The gasket seals a vacuum oven's square mouth against a floating glass pane.

Sizes in mm, heights from the face of the chamber's rim:

- A steel tongue stands 4 high and 3.5 thick round the mouth. Its outside is 317 square with corner radius 15. The rim goes on 25 beyond it.
- Inside the tongue the wall is rebated 2.5 deep, down to the rim's level. Nothing may stand into the 305 square bore, where shelves slide.
- With the door shut, springs press the pane on with 26 N, its face at height 9. Vacuum then adds about 11 kN, and the pane can follow by 3.
- The seal must start on the springs alone, though the glass may be slightly bowed.
- About 215 °C at the rim, an estimate still to be tested. Air, nitrogen, argon and alcohol wipes; no grease or glue.
- The user changes it by hand.
- 300 a year.

Two very different forces call for two features: a soft lip for 26 N and a solid bead for 11 kN. Silicone stays elastic at the rim's temperature, and compression moulding gives a ring with no joint.

The bead is 9 mm high and 8 mm wide at the glass, so vacuum loads it with 11,200 / (4 × 327 × 8) = 1.1 MPa. I estimate that it yields by 1.4 mm, within the pane's 3 mm of travel.

The lip is 1 mm thick, flares 6 mm outward and stands 2 mm above the bead. I estimate 15 N to lay it flat, to be tested. Because it points outward, the room's pressure acts on its underside and holds it to the glass.

A groove 3.1 mm wide grips the 3.5 mm tongue, so the gasket stays on without glue and pulls off by hand. Its inner hook is 2.2 mm thick and ends 0.5 mm short of the bore.

The mould parts under the lip's tip and at the back, which keeps flash off the sealing face.

The part in CadQuery (millimetres):

```python
"""Door gasket. The pane's springs (26 N) lay the flared lip flat (15 N), which starts the seal; vacuum then squeezes the bead by 1.4."""

import cadquery as cq

BORE = 305
WALL = 6
CORNER = 9
TONGUE = 4
REBATE = 2.5
SHELL = BORE + 2 * WALL
GASKET_W, GASKET_H, GASKET_HOOK, LIP_W, LIP_RISE, LIP_T, GRIP = 9, 9, 2, 6, 2, 1, 0.4


def mouth(*steps):
    """A solid of the chamber mouth's outline, through steps of (distance outside the shell, height over the rim)."""
    outlines = [
        cq.Sketch()
        .rect(SHELL + 2 * out, SHELL + 2 * out)
        .vertices()
        .fillet(CORNER + WALL + out)
        .reset()
        .moved(cq.Location((0, 0, z)))
        for out, z in steps
    ]
    return cq.Workplane("XY").placeSketch(*outlines).loft(ruled=True)


def gasket_outside():
    tip, top = GASKET_W + LIP_W, GASKET_H + LIP_RISE
    return mouth((GASKET_W, 0), (GASKET_W, GASKET_H - LIP_T), (tip, top - LIP_T), (tip, top))


def gasket_inside():
    hook, bridge = REBATE - WALL - GASKET_HOOK, TONGUE + GASKET_HOOK
    opening = mouth((hook, 0), (hook, bridge - 1), (0, bridge + 1), (1, GASKET_H))
    return opening.union(mouth((GASKET_W, GASKET_H), (GASKET_W + LIP_W - 0.5, GASKET_H + LIP_RISE)))


# narrower than the chamber's tongue, which it grips on both sides
groove_out, groove_in = -GRIP / 2, REBATE - WALL + GRIP / 2
groove = mouth((groove_out, 0), (groove_out, TONGUE)).cut(mouth((groove_in, 0), (groove_in, TONGUE)))

result = gasket_outside().cut(gasket_inside()).cut(groove)
```
